Outside the main fingers of a sorting gripper's jaw sit two thinner rods that widen its grasp, and this part holds them. Measured along the jaw's pivot from its middle, the 5 mm rods cross the part at −35 and 44 mm, at right angles to it and 10 mm above the bar it lies on; each has an M5 thread at its back end and must be quick to change. The bar reaches 29 mm to either side of the middle, is 28.6 mm wide and offers two M4 screws from below at 1 and 12 mm; a rod's tip presses with up to 40 N, 70 mm from the part, among wet waste. A gripper has two jaws, and 1,000 grippers are built a year.

The part needs threads underneath for the bar and behind for the rods. A 20 x 20 mm slotted aluminium profile already has slots on all four sides, so bought slot nuts supply the threads and nothing is tapped. It is 6063-T6, sawn to length and drilled in a jig.

The length is 100 mm, 50 mm to each side, which leaves 6 mm beyond the outer rod's centre. The profile's middle lies 10 mm above the bar, so the rods pass through its centre.

Two 5.1 mm holes go right through at −35 and 44 mm. They run down the middle of the slots, so the drill cuts the 8 mm core and only trims the slots' lips. The core and the front lips then support the rod ahead of its thread. A tip load of 40 N at 70 mm gives 2.8 N m. As the jaw grips, this tips the profile away from the bar, onto the back edge of its 20 mm wide foot. That edge lies 10 mm from the screws, so they are pulled with 280 N, and with 40 N more by the load itself: 160 N each. An M4 screw tightened to 1.5 N m clamps with about 1.9 kN, so the foot stays down.

CAD program (build123d, mm):

```python
"""Jaw rail. The origin is the middle of the jaw's pivot: y runs along the pivot, x out to the bar's screws at 66, and the bar's top lies at z = 13."""

import math
from collections import namedtuple
from build123d import *

WORLD = Location()
STOCK = 2
EDGE = 0.4
FACE_MILL = 63
Facing = namedtuple("Facing", "side level window above", defaults=(None, STOCK))
Bore = namedtuple("Bore", "side level points d depth rough fit above", defaults=(0, False, 0))
Spigot = namedtuple("Spigot", "side level points d depth outer")
Pocket = namedtuple("Pocket", "side level outline depth")
Contour = namedtuple("Contour", "side level outline depth outer")
Flat = namedtuple("Flat", "side level span")
Pad = namedtuple("Pad", "side level points orbit")  # faced at the bottom of a narrow room
Sink = namedtuple("Sink", "side level points d depth")  # ends in the drill's point
Radial = namedtuple("Radial", "place d depth tap", defaults=(False,))  # a jig-drilled hole, down from its place


def polar(radius, angle, about=(0, 0)):
    return about[0] + radius * math.cos(math.radians(angle)), about[1] + radius * math.sin(math.radians(angle))


def bearing_of(point, seen_from=(0, 0)):
    return math.degrees(math.atan2(point[1] - seen_from[1], point[0] - seen_from[0]))


def outward(side):
    return Vector(*(float(side[0] + "1") * (axis == side[1]) for axis in "XYZ"))


def sign(side):
    return 1 if side[0] == "+" else -1


def plane(side, level):
    return {"X": Plane.YZ.offset(level), "Y": Plane.XZ.offset(-level), "Z": Plane.XY.offset(level)}[side[1]]


def seat(side, level, point):
    """A place on that side of a piece, with z pointing out of it."""
    flat = plane(side, level)
    return Location(Plane(flat.from_local_coords(point), x_dir=flat.x_dir, z_dir=outward(side)))


def disc(d, at=(0, 0)):
    return Face(Wire.make_circle(d / 2, Plane(origin=(*at, 0))))


def polygon(points, radius=0):
    face = Face(Wire.make_polygon([(*p, 0) for p in points]))
    return face.fillet_2d(radius, face.vertices()) if radius else face


def oblong(u0, v0, u1, v1, radius=0):
    return polygon([(u0, v0), (u1, v0), (u1, v1), (u0, v1)], radius)


def prism(side, level, outline, to):
    return Solid.extrude(plane(side, level) * outline, outward("+" + side[1]) * (to - level))


def spun(points, radius=0):
    """A solid about z from a half section of (diameter, z), or of (diameter, z, radius) where a corner is rounded."""
    section = polygon([(d / 2, z) for d, z, *_ in points])
    for d, z, *own in points:
        if d and (own or radius):
            section = section.fillet_2d(own[0] if own else radius, [section.vertices().sort_by_distance((d / 2, z))[0]])
    return Solid.revolve(Plane.XZ * section, 360, Axis.Z)


def rod(d, z0, z1, at=(0, 0)):
    return Solid.make_cylinder(d / 2, z1 - z0, Plane(origin=(*at, z0)))


def swept(cut):
    """The room that a machined feature clears."""
    if isinstance(cut, Radial):
        return [rod(cut.d, -cut.depth, 1).moved(cut.place)]
    way = sign(cut.side)
    if isinstance(cut, Facing):
        window = oblong(*cut.window, 16) if cut.window else oblong(-900, -900, 900, 900)
        return [prism(cut.side, cut.level, window, cut.level + way * (cut.above + 1))]
    if isinstance(cut, Pad):
        return [rod(FACE_MILL + 2 * cut.orbit, 0, STOCK + 1).moved(seat(cut.side, cut.level, p)) for p in cut.points]
    if isinstance(cut, Flat):
        return [prism(cut.side, cut.level, oblong(-6, cut.span[0], 6, cut.span[1]), cut.level + way * 3)]
    floor = cut.level - way * cut.depth
    if isinstance(cut, Pocket):
        return [prism(cut.side, floor, cut.outline, cut.level + way)]
    if isinstance(cut, Contour):
        return [prism(cut.side, floor, disc(cut.outer) - cut.outline, cut.level + way)]
    top = getattr(cut, "above", 0)
    if isinstance(cut, Spigot):
        section = [(cut.d, -cut.depth), (cut.outer, -cut.depth), (cut.outer, 0), (cut.d - 2 * EDGE, 0), (cut.d, -EDGE)]
    elif isinstance(cut, Sink):
        section = [(0, -cut.depth - 0.3 * cut.d), (cut.d, -cut.depth), (cut.d, 0), (0, 0)]
    elif isinstance(cut, Bore) and cut.fit:
        section = [(0, -cut.depth), (cut.d, -cut.depth), (cut.d, -EDGE), (cut.d + 2 * EDGE, 0), (0, 0)]
    else:
        section = [(0, -cut.depth), (cut.d, -cut.depth), (cut.d, top), (0, top)]
    return [spun(section).moved(seat(cut.side, cut.level, p)) for p in cut.points]


def machine(cuts, frame=WORLD):
    """Takes machined features off the piece that is being built."""
    for cut in cuts:
        add([room.moved(frame) for room in swept(cut)], mode=Mode.SUBTRACT, clean=False)


def about(centre, points):
    return [(centre[0] + u, centre[1] + v) for u, v in points]


BAR_H = 31.75
RAIL_X = 66
RAIL_W = 20
RAIL_HALF = 50
BAR_Z = (13 - BAR_H, 13)
TINE_D = 5
TINE_Y = (-35, 44)
RAIL_JIG = [Radial(seat("+X", RAIL_X + RAIL_W / 2, (y, BAR_Z[1] + RAIL_W / 2)), TINE_D + 0.1, RAIL_W) for y in TINE_Y]


def rail_section():
    """A 20 x 20 slotted aluminium profile."""
    quarter = [(10, -10), (10, -2.5), (8.2, -2.5), (8.2, -5.5), (6.8, -5.5), (4, -2.7), (4, 2.7), (6.8, 5.5), (8.2, 5.5), (8.2, 2.5), (10, 2.5)]
    return [polar(math.hypot(*p), bearing_of(p) + 90 * k) for k in range(4) for p in quarter]


blank = prism("+Y", -RAIL_HALF, polygon(about((RAIL_X, BAR_Z[1] + RAIL_W / 2), rail_section())), RAIL_HALF)
cuts = RAIL_JIG

with BuildPart() as piece:
    add(blank)
    machine(cuts)

result = piece.part
```
